A tissue processor's right door has two 1.5 mm steel skins, one above the other with a 3 mm curved gap between them at 720 to 757 mm above the floor, and this part joins them from behind into one stiff door. Measured from the door's free edge, the upper skin has M3 studs at 16 and 216 mm, at heights of 775 and 993 mm; a 10 mm pot magnet meets the part at 16 mm and 820 mm high, 1.5 mm behind the skins' inner face, and holds with 20 N; and fingers enter through a pull from 37 to 131 mm, cut down to 707 mm in the lower skin's edge, and hook down behind that skin. A pivot bush fills the corner beyond 229 mm, a 4 mm rod slides 7.5 mm behind the skins at 63 mm, and the cabinet's front is 20.5 mm behind them, or 19 mm where a cover plate lies on it, up to 29 mm from the free edge at heights of 676 to 754 mm. The lock's 60 mm tongue turns about a point at 49 mm and 620 mm high, from upright to the free edge, 16.5 mm behind the skins' inner face; 400 doors are built a year.

The two skins meet only at a gap, so something behind them must carry bending across it and also give the magnet a steel face. A frame folded from 1.5 mm DC01 does both: the magnet holds directly on its web, and the sheet's thickness puts that face where the magnet ends.

It is a channel 220 mm wide with flanges that bring it to 15.5 mm deep. That leaves 5 mm to the cabinet, 3.5 mm to its cover plate and to the pivot bush, and only 1 mm to the lock's tongue, which sweeps past the foot of the free-edge flange; a flange folded 1 mm too deep would jam it. Two legs run down to 660 mm and overlap the lower skin by some 60 mm or more, for welding. The upper skin bolts on through four 3.4 mm holes, so it can be painted another colour first.

Between the legs the frame is open up to 738 mm. Fingers pass through there and hook behind the lower skin, while a 27 mm bar above ties the legs together. A second window, 176 x 218 mm, saves 176 x 218 x 1.5 mm of steel, about 0.45 kg.

CAD program (build123d, mm):

```python
"""Door frame. x runs back toward the cabinet, with the skins' inner face at -295.5; the door's free edge is at y = -106 and its hinge toward -y; z is the height above the floor."""

from build123d import *

CUT = Mode.SUBTRACT
AFT = (1, 0, 0)
LEFT = (0, 1, 0)
UP = (0, 0, 1)


def grid(us, vs):
    return [(u, v) for u in us for v in vs]


def rect(u0, u1, v0, v1, r=0):
    return [(*p, r) if r else p for p in ((u0, v0), (u1, v0), (u1, v1), (u0, v1))]


THIN = 1.5
DOOR_X = -297
DOOR_DEEP = 17
FRAME_STUDS = grid((-322, -122), (775, 993))


def outline(points):
    """A closed sketch. (u, v, r) rounds that corner; (u, v, um, vm) is reached by an arc through (um, vm)."""
    with BuildSketch() as sketch:
        with BuildLine():
            for p, q in zip(points[-1:] + points, points):
                ThreePointArc(p[:2], q[2:], q[:2]) if len(q) == 4 else Line(p[:2], q[:2])
        make_face()
        for u, v, r in (p for p in points if len(p) == 3):
            fillet(sketch.vertices().sort_by_distance((u, v, 0))[0], r)
    return sketch.sketch


def prism(axis, a, b, sketch, mode=Mode.ADD, on=Location(), taper=0):
    """Extrudes a sketch or outline from a to b. Its (u, v) are (y, z) along X, (x, z) along Y and (x, y) along Z."""
    plane, way = {"X": (Plane.YZ, AFT), "Y": (Plane.XZ, LEFT), "Z": (Plane.XY, UP)}[axis]
    start, end = on * Pos(Vector(way) * a), on * Pos(Vector(way) * b)
    sketch = outline(sketch) if isinstance(sketch, list) else sketch
    extrude(start * plane.location * sketch, abs(b - a), dir=(end.position - start.position).normalized(), taper=taper, mode=mode)


def rounds(axis, a, b, d, centres=((0, 0),), mode=Mode.ADD, on=Location()):
    with BuildSketch() as sketch:
        with Locations(*centres):
            Circle(d / 2)
    prism(axis, a, b, sketch.sketch, mode, on)


def holes(axis, a, b, d, centres=((0, 0),), on=Location()):
    rounds(axis, a, b, d, centres, CUT, on)


def inset(points, t):
    """The open line that runs t to the left of the given one."""
    ways = [(Vector(q[:2]) - Vector(p[:2])).normalized() for p, q in zip(points, points[1:])]
    moved = []
    for p, a, b in zip(points, ways[:1] + ways, ways + ways[-1:]):
        step = (a + b) * (t / (1 + a.dot(b)))
        moved.append((p[0] - step.Y, p[1] + step.X, *[r - t if a.cross(b).Z > 0 else r + t for r in p[2:]]))
    return moved


def fold(axis, a, b, t, points):
    """Sheet folded along the points, its metal on their left, with inside radius t."""
    bends = [(*q, 2 * t if (Vector(q) - Vector(p)).cross(Vector(r) - Vector(q)).Z > 0 else t) for p, q, r in zip(points, points[1:], points[2:])]
    face = [points[0], *bends, points[-1]]
    prism(axis, a, b, face + inset(face, t)[::-1])


with BuildPart() as part:
    x0, x1 = DOOR_X + THIN, DOOR_X + DOOR_DEEP
    face = ("X", x0, x0 + THIN)
    fold("Z", 660, 1003, THIN, [(x1, -112), (x0, -112), (x0, -332), (x1, -332)])
    for z0, z1 in ((640, 738), (765, 983)):
        prism(*face, rect(-310, -134, z0, z1, 15), CUT)
    holes(*face, 3.4, FRAME_STUDS)

result = part.part
```
